- Covers the frame opening round a cart wheel that stands up through the deck. Datum: wheel centre in plan; x across, y along the cart.
- Rests on two beams with inner edges at y = ±150, tops level.
- Room across: x = −160 to +125.
- Wheel 60 mm wide; it is 227 mm long where it passes the deck, and rises 73 mm above.
- A separate hood over the wheel is joined to this part. It covers x = ±58, y = ±135.
- Bearings below come within 7 mm of the beams' top level.
- Must come off for greasing. Light loads: tools, spilt soil, water.
- Yearly need: 20.

With bearings 7 mm below and only light loads above, a thin sheet on top of the beams is enough: 1.5 mm DC01, laser cut, folded and zinc plated.

The flat is 245 × 340 mm, from x = −130 to +115, and laps 20 mm on to each beam. A 70 × 250 mm window clears the wheel by 5 mm at the sides and 11 mm at the ends, and stays under the hood.

One long edge is folded up 35 mm. This kerb stiffens the sheet where it spans 300 mm between the beams. Its two upper corners are cut off by 12 mm.

Four 5.5 mm holes lie at y = ±162, over the beams and outside the hood, so the cover lifts off with four screws.

The part in build123d (millimetres):

```python
"""Wheel deck."""

from build123d import *

CUT = Mode.SUBTRACT
PLATE_WINDOW = (70, 250)
SHEET = 1.5  # thickness
WHEEL_DECK, KERB_CORNER = (-130, 115, 340, 35), 12  # left and right of the wheel's middle, length, height of the kerb
DECK_SCREWS = [(x, y) for x in (-112, 97) for y in (-162, 162)]


def bend_radius(thickness):
    return thickness if thickness < 6 else 1.5 * thickness


def folded(plane, points, thickness):
    """The section of a folded sheet: points run along one face, and the metal lies to their left."""
    ways = [(Vector(b) - Vector(a)).normalized() for a, b in zip(points, points[1:])]
    lefts = [way.rotate(Axis.Z, 90) for way in ways]
    shifts = [lefts[0], *(a + b for a, b in zip(lefts, lefts[1:])), lefts[-1]]
    near, far = [Vector(p) for p in points], [Vector(p) + s * thickness for p, s in zip(points, shifts)]
    with BuildSketch(plane, mode=Mode.PRIVATE) as section:
        with BuildLine():
            Polyline(*near, *reversed(far), close=True)
        make_face()
        for k, (a, b) in enumerate(zip(ways, ways[1:]), 1):
            inner, outer = (far[k], near[k]) if a.cross(b).Z > 0 else (near[k], far[k])
            fillet(section.vertices().sort_by_distance(outer)[0], bend_radius(thickness) + thickness)
            fillet(section.vertices().sort_by_distance(inner)[0], bend_radius(thickness))
    return section.sketch


x0, x1, length, kerb = WHEEL_DECK
with BuildPart() as deck:
    extrude(folded(Plane.XZ, [(x0, kerb), (x0, 0), (x1, 0)], SHEET), amount=length / 2, both=True)
    chamfer(deck.edges().filter_by(Axis.X).group_by(Axis.Z)[-1], KERB_CORNER)
    with BuildSketch():
        RectangleRounded(*PLATE_WINDOW, 5)
        with Locations(*DECK_SCREWS):
            Circle(2.75)
    extrude(amount=SHEET, mode=CUT)

result = deck.part
```
